- Carries a robot gripper's drive on the wrist's output horn.
- Datum: horn face z = 0, tool forward, x along the jaws; mm.
- Horn: 20 across, 3 high, four M3 on a 14 circle, at 45° to x. The wrist's cover starts at z -0.5, with a 24.5 hole round the horn. Two screw heads on the cover reach z 1.5, 29.4 from the axis, and the gripper turns over them.
- A steel plate, 21 square and 2.5 thick, clamps the body on the horn from inside.
- Drive: a servo at x -12.5 to 33.5, y ±14, z 4.5 to 38.5, hanging from an aluminium spine 143 long. The spine's back is at z 38.5, with screw holes at x ±52.
- Fingers slide along x in front of z 32.6, astride the spine, which is 29 wide, and stay within x ±60.
- Camera stand: seat at y 20, screws at x ±25, z 20.
- A lead with a 10 x 4.5 plug enters from behind at (43, 8). Its socket is in the servo's end at x 33.5, at z 16.5 to 26.5.
- Loads: 1.4 N m of bending, 4.4 N m of twist.
- 200 a year.

Light weight counts most at the end of an arm, so this is a hollow bar printed in PA12 with 2.2 mm walls, 158 mm long and 40 deep.

A neck 40 mm across stands on the horn. A ring under it, 20.2 mm in bore and 2 mm long, goes over the horn and centres the gripper. The floor has a square pocket for the steel plate, with 1.7 mm of nylon left below. The screws squeeze that thin layer, and the square's sides help to carry the twist.

The servo drops into a cradle with 0.3 mm of room at its sides and ends, and under it. It hangs from the spine, so the cradle needn't locate it. Were floor and bosses only the servo's height apart, 34 mm, a floor printed a little high would keep the spine off its bosses. So the cradle's floor lies at z 4.2, 34.3 mm from them, and the plate's pocket goes down to z 1.7, which lays the plate level with the floor. The cradle's underside, at z 2.2, passes 0.7 mm over the screw heads on the wrist's cover. The spine rests on two 10 mm bosses at x ±52, each tied to the bar by a 2 mm rib.

Two bosses take the camera stand. Their pilot holes run right through, so that loose powder comes out. The ends of the bar reach forward past the spine's ends.

The model, in build123d:

```python
"""Gripper body. Here z = 0 is 65 mm behind the horn's face, on the axis about which the wrist bends."""

import math
from collections import namedtuple
from build123d import *

X, Y, Z = Vector(1, 0, 0), Vector(0, 1, 0), Vector(0, 0, 1)
SIDES = (1, -1)
CLEAR = {2: 2.4, 3: 3.4, 4: 4.5, 6: 6.6}
PILOT = {2.2: 1.7, 2.9: 2.3}  # for thread-forming screws in plastics
GAP = 0.3  # round printed pieces
SNUG = 0.1  # where screws draw a printed wall tight
WALL = 2.2
STEEL_SHEET = 2.5
LEAD_IN = 0.5
CABLE_HOLE = 12
SIDE_SOCKET = -23.5
Servo = namedtuple("Servo", "length nose thick high horn_d horn_h circle count screw across rows side_rows socket_y sockets seam", defaults=[0])
SMALL_SERVO = Servo(46, 12.5, 28, 34, 20, 3, 14, 4, 2, 9, (9, -9, -28), (-2, -16), SIDE_SOCKET, ("tail", "side"), 23)
FOLLOWER_J6 = 62
BAR_W, BAR_D, BAR_BACK, BAR_FRONT, BAR_END, BAR_HORN, BAR_CHAMFER = 158, 40, 73, 97, 112, 7, 21
GRIPPER_NECK, GRIPPER_FLOOR, GRIPPER_PORT = 40, 4.2, (43, 8)
FLANGE_PLATE, FLANGE_PILOT = 21, (23.5, 2)  # the steel plate in the floor, and the ring round the horn: across, long
FLANGE_Z = FOLLOWER_J6 + SMALL_SERVO.horn_h
SPINE_Z = FLANGE_Z + GRIPPER_FLOOR + GAP + SMALL_SERVO.high  # with room under the servo, the spine comes down on its bosses
SPINE_SCREWS = 52
STAND_Z, STAND_SCREWS = 85, 25


def aimed(at, z, y=None):
    """A place whose z points one way, and whose y another."""
    return Location(Plane(at, x_dir=y.cross(z), z_dir=z) if y else Plane(at, z_dir=z))


def outline(corners):
    """A sketch through corners (u, v) or (u, v, radius)."""
    points, turns = [Vector(*c[:2]) for c in corners], []
    for k, (p, c) in enumerate(zip(points, corners)):
        a, b = (points[k - 1] - p).normalized(), (points[(k + 1) % len(points)] - p).normalized()
        r, half = (c[2] if len(c) > 2 else 0), math.acos(max(-1, min(1, a.dot(b)))) / 2
        turns.append((p + a * r / math.tan(half), p + (a + b).normalized() * (r / math.sin(half) - r), p + b * r / math.tan(half)) if r else (p,))
    with BuildSketch() as sketch:
        with BuildLine():
            for turn, following in zip(turns, turns[1:] + turns[:1]):
                if len(turn) > 1:
                    ThreePointArc(*turn)
                if (following[0] - turn[-1]).length > 1e-6:
                    Line(turn[-1], following[0])
        make_face()
    return sketch.sketch


def both_sides(half):
    """The corners of a symmetric outline from those on its +u side."""
    return [*half, *((-c[0], *c[1:]) for c in reversed(half))]


def oblong(u, v, r=0):
    return outline([(u[0], v[0], r), (u[1], v[0], r), (u[1], v[1], r), (u[0], v[1], r)])


def span(size, middle=0):
    return middle - size / 2, middle + size / 2


def polar(r, angle):
    return r * math.cos(math.radians(angle)), r * math.sin(math.radians(angle))


def bolt_circle(d, count):
    return [polar(d / 2, (k + 0.5) * 360 / count) for k in range(count)]


def pad(way, sketch, between, rim=0, mode=Mode.ADD):
    """Extrudes a sketch along X (drawn in y, z), Y (x, z) or Z (x, y); rim rounds both ends."""
    plane = Plane.YZ if way is X else Plane.XZ if way is Y else Plane.XY
    with BuildPart(mode=Mode.PRIVATE) as feature:
        extrude(Pos(way * between[0]) * plane.location * sketch, between[1] - between[0], dir=way)
        if rim:
            ends = feature.edges().group_by(Axis((0, 0, 0), way))
            fillet(ends[0] + ends[-1], rim)
    add(feature.part, mode=mode)


def pocket(way, sketch, between, rim=0):
    pad(way, sketch, between, rim, Mode.SUBTRACT)


def block(x, y, z, r=0, rim=0, mode=Mode.ADD):
    pad(Z, oblong(x, y, r), z, rim, mode)


def hollow(x, y, z, r=0, rim=0):
    block(x, y, z, r, rim, Mode.SUBTRACT)


def bosses(points, way, d, length, mode=Mode.ADD):
    add([Solid.make_cylinder(d / 2, length, Plane(p, z_dir=way)) for p in points], mode=mode)


def drill(points, way, d, depth, counterbore=None, countersink=0, point=False):
    """Holes from points on a face; counterbore is (diameter, depth), point leaves the drill's cone."""
    mouth = [(counterbore[0] / 2, 0), (counterbore[0] / 2, counterbore[1]), (d / 2, counterbore[1])] if counterbore else [(d / 2, 0)]
    mouth = [(countersink / 2, 0), (d / 2, (countersink - d) / 2)] if countersink else mouth
    tool = Solid.revolve((Plane.XZ * outline([(0, 0), *mouth, (d / 2, depth), (0, depth + 0.3 * d * point)])).face(), 360, Axis.Z)
    add([aimed(p, way) * tool for p in points], mode=Mode.SUBTRACT)


def level(points, z):
    return [(x, y, z) for x, y in points]


def tail(servo):
    return servo.length - servo.nose


def horn_holes(servo):
    return bolt_circle(servo.circle, servo.count)


FLANGE_PLATE_Z = FLANGE_Z + GRIPPER_FLOOR - STEEL_SHEET  # the plate lies level with the floor

servo, half, deep = SMALL_SERVO, BAR_W / 2, BAR_D / 2
seat, cradle, far = FLANGE_Z + GRIPPER_FLOOR, servo.thick / 2 + GAP, tail(servo) + GAP
plan = both_sides([(half - BAR_CHAMFER, BAR_BACK, 4), (half, BAR_BACK + BAR_CHAMFER, 4), (half, BAR_END, 3), (half - BAR_HORN, BAR_END, 2), (half - BAR_HORN, BAR_FRONT, 2)])
with BuildPart() as body:
    pad(Y, outline(plan), span(BAR_D), 1.5)
    room = [(half - BAR_CHAMFER - 1, BAR_BACK + WALL), (half - BAR_HORN - 2, BAR_FRONT - 6), (half - BAR_HORN - 2, BAR_FRONT)]
    pocket(Y, outline(both_sides(room)), span(BAR_D - 2 * WALL))
    bosses([(0, 0, FLANGE_Z)], Z, GRIPPER_NECK, BAR_BACK - FLANGE_Z + 1)
    block((-servo.nose - GAP - WALL, far + WALL), span(2 * (cradle + WALL)), (seat - 2, BAR_BACK + 7), 5)
    hollow((-servo.nose - GAP, far), span(2 * cradle), (seat, BAR_FRONT), 3)
    hollow(span(FLANGE_PLATE + 2 * SNUG), span(FLANGE_PLATE + 2 * SNUG), (FLANGE_PLATE_Z, seat), 1.5)
    drill(level(horn_holes(servo), seat), -Z, CLEAR[3], GRIPPER_FLOOR)
    bosses([(0, 0, FLANGE_Z)], -Z, *FLANGE_PILOT)
    drill([(0, 0, FLANGE_Z - FLANGE_PILOT[1])], Z, servo.horn_d + 2 * SNUG, FLANGE_PILOT[1], countersink=servo.horn_d + 2 * LEAD_IN)
    for side in SIDES:
        x = side * SPINE_SCREWS
        block(span(2, x), span(BAR_D - 2), (BAR_BACK + 1, BAR_FRONT))
        bosses([(x, 0, BAR_BACK + 1)], Z, 10, SPINE_Z - BAR_BACK - 1)
        drill([(x, 0, SPINE_Z)], -Z, PILOT[2.9], 12)
    bosses([(side * STAND_SCREWS, deep - 1, STAND_Z) for side in SIDES], -Y, 7, deep - 1 - cradle)
    drill([(side * STAND_SCREWS, deep, STAND_Z) for side in SIDES], -Y, PILOT[2.2], deep - cradle)  # right through, so that the powder runs out
    drill([(*GRIPPER_PORT, BAR_BACK)], Z, CABLE_HOLE, WALL)

result = body.part
```
